- Holds the bearing of a robot wrist's inner drive shaft close behind its mitre gear. 60 needed a year.
- Datum: a step in the housing, z along the shaft toward the gear.
- Housing: bore 96 from z 0 to 26, four M5 threads on a 107 circle in the step, at 45° to the y axis, rim 117 across. Beyond z 25 the room is free to 47 mm on the −y side and 54 mm up and down.
- Bearing 35 × 55 × 10 with a 0.5 mm shim behind it; its front is at z 114.
- A second shaft's support plugs in from behind, 86 across, to z 26. Its mitre gear, 84.5 across, turns ahead of it.
- That gear meshes with one on a cross axis at z 83, whose front face lies at y −33.5.
- Tooth forces: about 1.5 kN at peak. Grease.

The bearing has to sit beyond another gear pair, so its support must reach round the first gear and let the second one in. That makes a bell: a flange 4 mm thick, a skirt of 86 mm bore that clears the turning gear by 0.7 mm all round, and an end of narrower bore with the bearing's seat and its shoulder.

The skirt's wall is only 4.5 mm, and the cross gear needs an opening. One flat, milled at y −32 from z 24 onward, opens the skirt 57 mm wide. It clears that gear by 1.5 mm and the housing's near wall as well, and leaves 4.5 mm beside the bearing.

A thin bell, open on one side and loaded at its far end, must be stiff. So it is C45 steel, three times as stiff as aluminium, turned from hollow bar. The seat is 0.04 mm over size for retaining compound, and the shim behind the ring sets the gear mesh.

CAD program (FreeCAD, mm):

```python
"""Bearing bell. The housing's step, z 0 in the brief, is at z -386 here, and the brief's y is x."""

import math
import FreeCAD as App
import Part
from FreeCAD import Vector


def polar(r, angle, about=(0, 0)):
    return about[0] + r * math.cos(math.radians(angle)), about[1] + r * math.sin(math.radians(angle))


LEAD_IN = 0.5
PLAY = 0.04  # comes off spigots and slip fits, and goes on the seats of bonded bearings
CLEAR = {5: 5.5}
BALL_35 = (35, 55, 10)  # bore, outer, width
SHIM_55 = (49, 54.8, 0.5)
FORK_REAR = -400
CROSS_6 = -215  # the cross shaft
MITRE_HUB = 57
NECK_BORE, NECK_SCREWS = 96, (4, 107, 5)  # screws: count, circle, thread
PLATE_RIM = FORK_REAR + 14
SHOULDER_6 = CROSS_6 - MITRE_HUB - BALL_35[2] - SHIM_55[2]
NECK_JOINT, BELL_BORE, BELL_FLAT = FORK_REAR + 10, 86, (-32, -362)  # the flat clears the cross shaft's gear: its x, and the z where it starts
BELL_END = CROSS_6 - MITRE_HUB
BELL_SHOULDER = -294
SHOULDER_BORE = 50
BEARING_SEAT = BALL_35[1] + PLAY

level, start = BELL_FLAT

# profiles of (diameter, z), with a chamfer at both ends and at each shoulder
outside = [
    (116 - 2 * LEAD_IN, NECK_JOINT),
    (116, NECK_JOINT + LEAD_IN),
    (116, PLATE_RIM - LEAD_IN),
    (116 - 2 * LEAD_IN, PLATE_RIM),
    (NECK_BORE - PLAY, PLATE_RIM),
    (NECK_BORE - PLAY, start),
    (NECK_BORE - 1, start),
    (NECK_BORE - 1, BELL_END - LEAD_IN),
    (NECK_BORE - 1 - 2 * LEAD_IN, BELL_END),
]
inside = [
    (BELL_BORE + 2 * LEAD_IN, NECK_JOINT),
    (BELL_BORE, NECK_JOINT + LEAD_IN),
    (BELL_BORE, BELL_SHOULDER),
    (SHOULDER_BORE + 2 * LEAD_IN, BELL_SHOULDER),
    (SHOULDER_BORE, BELL_SHOULDER + LEAD_IN),
    (SHOULDER_BORE, SHOULDER_6 - LEAD_IN),
    (SHOULDER_BORE + 2 * LEAD_IN, SHOULDER_6),
    (BEARING_SEAT, SHOULDER_6),
    (BEARING_SEAT, BELL_END - LEAD_IN),
    (BEARING_SEAT + 2 * LEAD_IN, BELL_END),
]
points = [Vector(d / 2, 0, z) for d, z in inside + outside[::-1]]
half = Part.Face(Part.makePolygon(points + points[:1]))
bell = half.revolve(Vector(0, 0, 0), Vector(0, 0, 1), 360)

flat = Part.makeBox(level + NECK_BORE, 2 * NECK_BORE, -start, Vector(-NECK_BORE, -NECK_BORE, start))
bell = bell.cut(flat).removeSplitter()

count, circle, thread = NECK_SCREWS
for k in range(count):
    x, y = polar(circle / 2, (k + 0.5) * 360 / count)
    hole = Part.makeCylinder(CLEAR[thread] / 2, 5.5, Vector(x, y, NECK_JOINT - 1))
    bell = bell.cut(hole)

result = bell
Part.show(result)
```
